- Middle one of three concentric shafts in a robot's forearm; it drives a bevel gear at the wrist.
- Neighbours with a 30 mm bore, in mm from the rear end face: ball bearing 0 to 13, pulley 15 to 35, seal rings 847 to 863 and 896 to 912, ball bearing 912 to 925, bevel gear 925 to 948.5.
- Endways it is held at the front bearing only; the rear one slides.
- A sleeve of 35 mm bore surrounds it from 37 to 833.
- A 20 mm shaft runs right through it and needs support just beyond the bevel gear. A needle bearing 20 × 26 × 16 and a seal 20 × 26 × 4 are to sit in this shaft for that.
- 11 N m, 20 at peak; 2,950 rpm.
- 100 needed yearly.

The outside is 30 mm from end to end, so ready-hardened hollow shafting, 30 × 22 mm, is cut to 969.5 mm. Stock shafting of 30 mm mostly has a bore of 16 to 19 mm, too narrow for the inner shaft, so the 22 mm bore is made to order. The bore clears the inner shaft by 1 mm all round. Over the 912 mm between bearings it whirls at about 5,400 rpm, against 2,950 in use.

The front end is the delicate part. It stands 21 mm out of the gear and is drilled and ground to 26 mm, 22 mm deep, for needle bearing and seal. A sharp mouth would cut the seal and scrape the bearing's shell as they are pressed in, so the bore has a lead-in of 15 degrees, 1 mm deep, which opens it to 26.5 mm. Bearing and seal take only 20 of the 22 mm, and the seal is pressed in to 1 mm below the end face, clear of the lead-in. The gear's key seat, 2.5 mm deep, leaves 1.5 mm of wall over the 22 mm bore. Over the 26 mm bore it would break through, so the seat ends about 5 mm before the bore widens. Low 6 × 4 mm keys are used for the same reason, here and under the pulley.

A groove only 0.4 mm deep, at 894.4 mm, takes a circlip. Seal ring, bearing and gear stack up against it and fix the shaft endways.

The part in CadQuery (millimetres):

```python
"""Bend shaft."""

import math
import cadquery as cq

SNUG = 0.012  # off the radius of the needle bearing's seat, so 0.024 off its diameter
NEEDLE_BEARING = (20, 26, 16)
KEY_L, KEY_W, KEY_H, KEY_SEAT = 14, 6, 4, 2.5  # low keys, as the hollow shafts' walls take no larger
CLIP_GROOVE, CLIP_GROOVE_W = 29.2, 1.6
D, BORE, LENGTH = 30, 22, 969.5
KEYS, GROOVE = (25, 935), 894.4
SHAFT_NOSE, NEEDLE_SEAT = (0.4, 1), 22  # the chamfer on a shaft's far end; the depth of the wide bore in this shaft's front end
SEAT_MOUTH = (1, 15)  # the wide bore's lead-in for bearing and seal: depth, and degrees from the axis


def revolved(profile):
    return cq.Workplane("XZ").polyline(profile).close().revolve(360, (0, 0, 0), (0, 1, 0))


def ring(bore, d, z0, z1):
    return cq.Workplane("XY", origin=(0, 0, z0)).circle(d / 2).circle(bore / 2).extrude(z1 - z0)


def key_seats(d, seats):
    return (
        cq.Workplane("YZ", origin=(d / 2 - KEY_SEAT, 0, 0))
        .pushPoints([(0, z) for z in seats])
        .slot2D(KEY_L, KEY_W, 90)
        .extrude(KEY_H)
    )


drill, r = (NEEDLE_BEARING[1] - 1) / 2, NEEDLE_BEARING[1] / 2 - SNUG
floor = LENGTH - NEEDLE_SEAT
throat, rim = LENGTH - SEAT_MOUTH[0], r + SEAT_MOUTH[0] * math.tan(math.radians(SEAT_MOUTH[1]))

ground_shaft = (
    revolved([
        (BORE / 2, 0),
        (D / 2, 0),
        (D / 2, LENGTH - SHAFT_NOSE[1]),
        (D / 2 - SHAFT_NOSE[0], LENGTH),
        (BORE / 2, LENGTH),
    ])
    .cut(ring(CLIP_GROOVE, D + 1, GROOVE, GROOVE + CLIP_GROOVE_W))
    .cut(key_seats(D, KEYS))
)

# drilled, then ground to N6 for the HK2016
needle_seat = revolved([
    (0, floor - 0.6 * drill),
    (drill, floor),
    (r, floor),
    (r, throat),
    (rim, LENGTH),
    (0, LENGTH),
])

result = ground_shaft.cut(needle_seat)
```
